A small fan rotor turns at 7,500 rpm for five years on this part. Heights are from the lower bearing's outer face.
- Two ball bearings with 3 mm bores fill 0 to 4 mm and 17 to 21 mm. Their inner rings must be able to slide, because a spring loads them with 4 N.
- A DIN 6799 clip, size 2.3 and 0.6 mm thick, bears on the lower ring from below and takes that load without play.
- A plastic hub is moulded round the upper end from 24 mm on; its outer face is at 31 mm. It must neither turn nor pull off.
- A dust label closes the motor at -3 mm.
- 100,000 a year.

The inner rings slide on this surface and must not wear it, so the shaft is 420 stainless steel: turned, hardened, then ground. It is ground to 2.99 mm, 0.01 mm under the bearing bore, which lets the spring's 4 N reach both rings.

It is 31.6 mm long, from 1.8 mm below the lower bearing to 1.2 mm short of the hub's outer face. It therefore stays clear of the label and is covered by plastic at the top.

The clip's groove is 2.3 mm in diameter and 0.65 mm wide. Its upper edge lies 0.05 mm inside the bearing, so the clip bears on the ring and not on the groove's edge. A second groove of the same size sits within the hub; the plastic fills it and keeps the hub from pulling off, while a knurl there stops it turning. Both ends have 0.2 mm chamfers, so the shaft enters the bearings without scraping them.

CAD program (CadQuery, mm):

```python
"""Shaft, hub end up. z = 0 is its lower end, 1.8 mm below the lower bearing's outer face.

SHAFT_LOW, SHAFT_TOP, ANCHOR_Z and TUBE_Z are heights in the whole fan module, where that face lies at TUBE_Z.
"""

import cadquery as cq

SHAFT_LOW = 5.2
SHAFT_TOP = 36.8
ANCHOR_Z = 35  # a groove in the shaft that the impeller's hub fills
CLIP_GROOVE = 2.3
CLIP_T = 0.6
BEARING_BORE = 3
SHAFT = BEARING_BORE - 0.01  # the inner rings slide, so that the spring can load them
TUBE_Z = 7
SHAFT_L, GROOVE_Z, GROOVE_W, CHAMFER = SHAFT_TOP - SHAFT_LOW, TUBE_Z - CLIP_T - SHAFT_LOW, CLIP_T + 0.05, 0.2


def sleeve(outer, bore, height):
    return cq.Workplane("XY").circle(outer / 2).circle(bore / 2).extrude(height)


groove = sleeve(SHAFT, CLIP_GROOVE, GROOVE_W)
shaft = (
    cq.Workplane("XY")
    .circle(SHAFT / 2)
    .extrude(SHAFT_L)  # knurled inside the boss; drawn plain
    .edges("%CIRCLE")
    .chamfer(CHAMFER)
    .cut(groove.translate((0, 0, GROOVE_Z)))
    .cut(groove.translate((0, 0, ANCHOR_Z - SHAFT_LOW)))
)

result = shaft
```
